- First moving link of a small surgical arm, from its pitch joint to its roll joint.
- Datum: centre of the pitch output face, z along its axis outward.
- Pitch output: pilot 8 mm, four M2 threads on a 21.5 mm circle. Behind it stands a fixed housing of 36 mm diameter, and from z -23 a fixed barrel of 47 mm.
- Roll drive: axis at z -19, square to pitch, output face 96 mm out. Its 36 mm housing is held from 23 to 50 mm behind that face, with M3 threads on both sides at 27.5 mm. Electronics reach back to 70 mm, 30 mm across.
- A 61 mm collar turns from 76 mm outward.
- A snap-on cap closes the pitch side; a 2.5 mm cable runs between the joints.
- Torque: 3.2 N m, 4.8 at peak. Every gram loads the pitch motor.
- 40 a year.

Low weight and crossing cavities decide this link. Sintered PA12 is light and forms barrel, neck and cable passage together, with no tool to pay for at 40 a year.

The pitch end is a 47 mm cup, bored 37.2 mm, that turns round the fixed housing with 0.6 mm clearance. Its 4 mm floor screws to the output. Two slots in its wall take the cap's hooks.

The neck starts at 38 mm and widens to 62 mm, where it meets the collar with a 0.5 mm gap. The wall round the roll drive is 4 mm at its thinnest and 13 mm at the collar end.

Printing alone is too coarse for a drive seat, so it is bored to 35.92 mm, a press of 0.08 mm on the housing. Two countersunk M3 screws stop the drive from turning. Behind it, a 33 mm bore leaves room for the electronics.

A slanting 3.6 mm hole leads the cable from the cup to the drive. Its axis passes only 0.8 mm from the corner where neck and cup meet, so a plain corner would let it break out through the cup's outer wall, in an opening about 3 mm wide and 1.8 mm high that bares the cable to dirt and fluid. A pad therefore fills this corner: 8 mm wide, out to 27 mm from the pitch axis and flush with the cup's top at z 4, which leaves 2 mm of wall round the hole.

The model, in FreeCAD:

```python
"""Upper arm."""

import math
import FreeCAD as App
import Part
from FreeCAD import Vector

UP = Vector(0, 0, 1)
FOOTWARD = Vector(1, 0, 0)
SIDES = (-1, 1)
CLEAR = {2: 2.2, 2.5: 2.7, 3: 3.4, 4: 4.5, 5: 5.5, 6: 6.6, 8: 9, 10: 11, 12: 13.5}  # clearance holes
SUNK = 2.24  # ISO 10642 head over thread
HOOK = {"thick": 1.6, "width": 6, "barb": 0.9, "play": 0.25}  # snap hooks of the printed covers
SMALL = {"outside": 36, "pilot": (8, 1.5), "split": 23, "shield_z": (44, 50), "out_bolts": (4, 21.5, 2), "side_z": 27.5}
BARREL_R = 23.5
LINK_FLOOR = 4
SEAT_GRIP = 0.08  # the links' seats are bored to a light press
UPPER_LENGTH = 96
UPPER_Z = -19
RING_D = 62
UPPER_ROWS = ((8, 38), (30, 42), (52, 45), (60, 56), (66, 62), (75.5, 62))  # length, diameter
CAP_HOOK = (20.4, 5, 11)


def bolt_circle(bolts, z=0, first=0):
    count, across = bolts[:2]
    turns = [math.radians(first + 360 * k / count) for k in range(count)]
    return [Vector(across / 2 * math.cos(a), across / 2 * math.sin(a), z) for a in turns]


def outline(points, z):
    """A closed face at height z through (x, y) or (x, y, corner radius)."""
    corners = [Vector(p[0], p[1], z) for p in points]
    arcs, ends = [], []
    for k, point in enumerate(points):
        corner = corners[k]
        if len(point) < 3:
            ends.append((corner, corner))
            continue
        radius = point[2]
        before = (corners[k - 1] - corner).normalize()
        after = (corners[(k + 1) % len(corners)] - corner).normalize()
        half = before.getAngle(after) / 2
        start = corner + before * (radius / math.tan(half))
        end = corner + after * (radius / math.tan(half))
        middle = corner + (before + after).normalize() * (radius / math.sin(half) - radius)
        arcs.append((k, Part.Arc(start, middle, end).toShape()))
        ends.append((start, end))
    arcs = dict(arcs)
    edges = []
    for k in range(len(points)):
        if k in arcs:
            edges.append(arcs[k])
        edges.append(Part.LineSegment(ends[k][1], ends[(k + 1) % len(ends)][0]).toShape())
    return Part.Face(Part.Wire(edges))


def block(x, y, z):
    return Part.makeBox(x[1] - x[0], y[1] - y[0], z[1] - z[0], Vector(x[0], y[0], z[0]))


def rod(d, z):
    return Part.makeCylinder(d / 2, z[1] - z[0], Vector(0, 0, z[0]))


def cable_way(d, start, end):
    return Part.makeCylinder(d / 2, (end - start).Length, start, end - start)


def hook_room(length):
    back, across = -HOOK["thick"] - 1, (-HOOK["width"] / 2 - 0.3, HOOK["width"] / 2 + 0.3)
    upper = block((back, HOOK["play"]), across, (-length, 0))
    lower = block((back, HOOK["barb"] + 0.3), across, (-length - 4.5, -length))
    return upper.fuse(lower).removeSplitter()


SEAT_D, SWING_D, DRIVE_ROOM = SMALL["outside"] - SEAT_GRIP, SMALL["outside"] + 1.2, (33, 70)
SIDE_SEAT = SMALL["outside"] / 2 + 3.5


def cartridge_seat(reach):
    """The room for a motor housing and its drive, with two countersunk screws across that key it."""
    split, shield = SMALL["split"], SMALL["shield_z"][1]
    mouth, (room, back) = 4 - split, DRIVE_ROOM
    parts = []
    for d, top, bottom in ((SWING_D, mouth, -split), (SEAT_D, -split, -shield), (room, -shield, -back)):
        parts.append(Part.makeCylinder(d / 2, top - bottom, Vector(UPPER_LENGTH + bottom, 0, UPPER_Z), FOOTWARD))
    x = UPPER_LENGTH - SMALL["side_z"]
    for side in SIDES:
        inward = Vector(0, -side, 0)
        seat = Vector(x, side * SIDE_SEAT, UPPER_Z)
        parts.append(Part.makeCylinder(CLEAR[3] / 2, SIDE_SEAT - 10, seat, inward))
        parts.append(Part.makeCone(SUNK * 3 / 2, 3 / 2, (SUNK - 1) * 3 / 2, seat, inward))
        parts.append(Part.makeCylinder(6.8 / 2, reach - SIDE_SEAT, Vector(x, side * reach, UPPER_Z), inward))
    return parts[0].multiFuse(parts[1:]).removeSplitter()


def cap_hooks(shape, floor=0):
    radius, root, length = CAP_HOOK
    hooks = []
    for side in SIDES:
        hook = shape(length).translated(Vector(radius, 0, floor + root))
        hooks.append(hook.rotated(Vector(0, 0, 0), UP, 90 * side))
    return hooks


def output_cup(barrel):
    """Hollows a barrel to turn round a gear housing, with its floor screwed to the hub and slots for its cap."""
    for hook in cap_hooks(hook_room, LINK_FLOOR):
        barrel = barrel.cut(hook)
    barrel = barrel.cut(rod(SWING_D, (-SMALL["split"], 0)))
    barrel = barrel.cut(rod(SMALL["pilot"][0] + 0.3, (0, LINK_FLOOR)))
    for at in bolt_circle(SMALL["out_bolts"], 0, 30):
        barrel = barrel.cut(Part.makeCylinder(CLEAR[2] / 2, LINK_FLOOR, at))
    return barrel


neck = [(UPPER_ROWS[0][0], 0), *((x, d / 2, 6) for x, d in UPPER_ROWS[:-1]), (UPPER_ROWS[-1][0], UPPER_ROWS[-1][1] / 2), (UPPER_ROWS[-1][0], 0)]
part = outline(neck, UPPER_Z).revolve(Vector(0, 0, UPPER_Z), FOOTWARD, 360)
part = part.cut(rod(2 * BARREL_R + 1.2, (-60, 0.5 - SMALL["split"])))
part = part.fuse(rod(2 * BARREL_R, (0.5 - SMALL["split"], LINK_FLOOR))).removeSplitter()
pad = block((BARREL_R - 3, BARREL_R + 3.5), (-4, 4), (0, LINK_FLOOR))  # a pad that keeps the cable's hole closed where neck and cup meet
part = part.fuse(pad).removeSplitter()
part = output_cup(part)
part = part.cut(cartridge_seat(RING_D / 2 + 1))
part = part.cut(cable_way(3.6, Vector(19.5, 0, LINK_FLOOR + 2), Vector(30, 0, -10)))

result = part.removeSplitter()
Part.show(result)
```
